The head of a small indoor robot pans 170° to either side at 29°/s, and this piece is its only bearing: it centres the head and carries its weight of about 2.2 N, plus 100 N when somebody leans on it. From the deck's top face, a fixed plastic journal of 24 mm diameter rises 3.3 mm and is capped by a wider gear; the head's floor, 2.1 mm thick with a 27.3 mm hole, must ride 0.8 mm above the deck and is flat out to 42 mm radius. Four 6.6 mm screwdriver holes in the deck, centred 42.2 mm from the axis, have to stay open. The yearly need is 40,000.

Journal and head are both hard plastic shells, so I put a slippery third piece between them: a flanged acetal bush, moulded in one.

The flange fills the 0.8 mm gap and takes the thrust. I make it 60 mm across, because a wide base keeps the tall head from rocking, and it still ends well short of the screwdriver holes. Under 102 N the pressure is only 102 / 2,240 mm² = 0.05 MPa. With a friction of 0.2 the head's own weight costs about 2.2 × 0.2 × 22 = 10 N mm.

The sleeve centres the head. It is 27 mm outside and 24.3 mm inside, which leaves 0.3 mm on the diameter at each face, so the bush may turn with either neighbour. It is 3.15 mm high, 0.15 mm below the gear, so the gear can't clamp it. It needs no fastening: the gear and the head's floor hold it captive. A small bevel on top leads the head on.

The part in CadQuery (millimetres):

```python
"""Pan bush."""

import cadquery as cq

DECK_Z = 41.2
HEAD_Z = 67
HEAD_WALL = 2.1
COLLAR_DEPTH = 25
HEAD_GAP = HEAD_Z - COLLAR_DEPTH - DECK_Z
COLLAR_FLOOR = HEAD_WALL - COLLAR_DEPTH
POST_R = 12
BUSH_R = 13.5
THRUST_R = 30
SUN_Z = COLLAR_FLOOR + 0.4
BUSH_H = COLLAR_DEPTH + HEAD_GAP + SUN_Z - 0.15


bush = (
    cq.Workplane("XY")
    .circle(THRUST_R)
    .extrude(HEAD_GAP)
    .union(cq.Workplane("XY").circle(BUSH_R).extrude(BUSH_H))
    .faces(">Z")
    .edges()
    .chamfer(0.3)
    .faces(">Z")
    .workplane(origin=(0, 0, BUSH_H))
    .hole(2 * POST_R + 0.3)
)

result = bush
```
